An air cylinder rocks inside the cast aluminium shin of an artificial leg, on two screwed pins, one from each side. The casting is too soft for a thread that is undone at every service. Design the threaded seat for a pin.

Distances are from the shin's middle plane, outward along the pin. The cylinder's flat is at 16 mm. The casting's rib starts at 18 and has a reamed 10 mm hole. A flat-bottomed recess, 13.5 mm wide, has its floor at 23.4; the skin around it is at 25.5.

The pin has an M8 × 0.75 thread from 17 to 23, and a 9 mm head from 24.5 to 25.8. It is set in thread locker, and your part must not turn when the pin is broken loose. The cylinder loads each pin with 240 N at 13.5, back and forth at every stride. Two a leg, 800 a year.

Brass C360 threads cleanly, does not gall on a steel pin and turns fast from bar.

The body is 10.02 mm in diameter, a 0.02 press in the reamed hole. The shop rolls a straight knurl round its middle, which takes the torque of a locked pin; the plain ends keep it central. About 1 mm of wall is left round the thread.

A 13 mm flange, 2.4 thick, sits on the recess floor at 23.4 and sets the depth. The inner end stops at 16.2, 0.2 clear of the rocking cylinder. The thread runs right through, and a 9.2 mm counterbore, 1.3 deep, lets the pin's head finish flush at 25.8.

The load acts 7.2 mm inside the middle of the 5.4 mm rib. It presses the hole with 240/(10 × 5.4) = 4 MPa, and the overhang adds about 36 at the edge. Cast aluminium stands that.

CAD program (CadQuery, mm):

```python
"""Trunnion insert."""

import cadquery as cq

PRESS = 0.02

INSERT_FACE, INSERT_SEAT, INSERT_D, INSERT_FLANGE, TRUNNION_HALF = 25.8, 23.4, 10, 13, 16
INSERT_END, TRUNNION_HEAD = TRUNNION_HALF + 0.2, INSERT_FACE - 1.3
INSERT_TAP = 8  # M8 x 0.75, tapped right through
INSERT_RECESS = 9.2

result = (
    cq.Workplane("XY", origin=(0, 0, INSERT_END))
    .circle((INSERT_D + PRESS) / 2)
    .extrude(INSERT_SEAT - INSERT_END)
    .faces("<Z").edges().chamfer(0.3)
    .faces(">Z").workplane()
    .circle(INSERT_FLANGE / 2)
    .extrude(INSERT_FACE - INSERT_SEAT)
    .faces(">Z").edges().chamfer(0.4)
    .faces(">Z").workplane()
    .cboreHole(INSERT_TAP, INSERT_RECESS, INSERT_FACE - TRUNNION_HEAD)
)
```
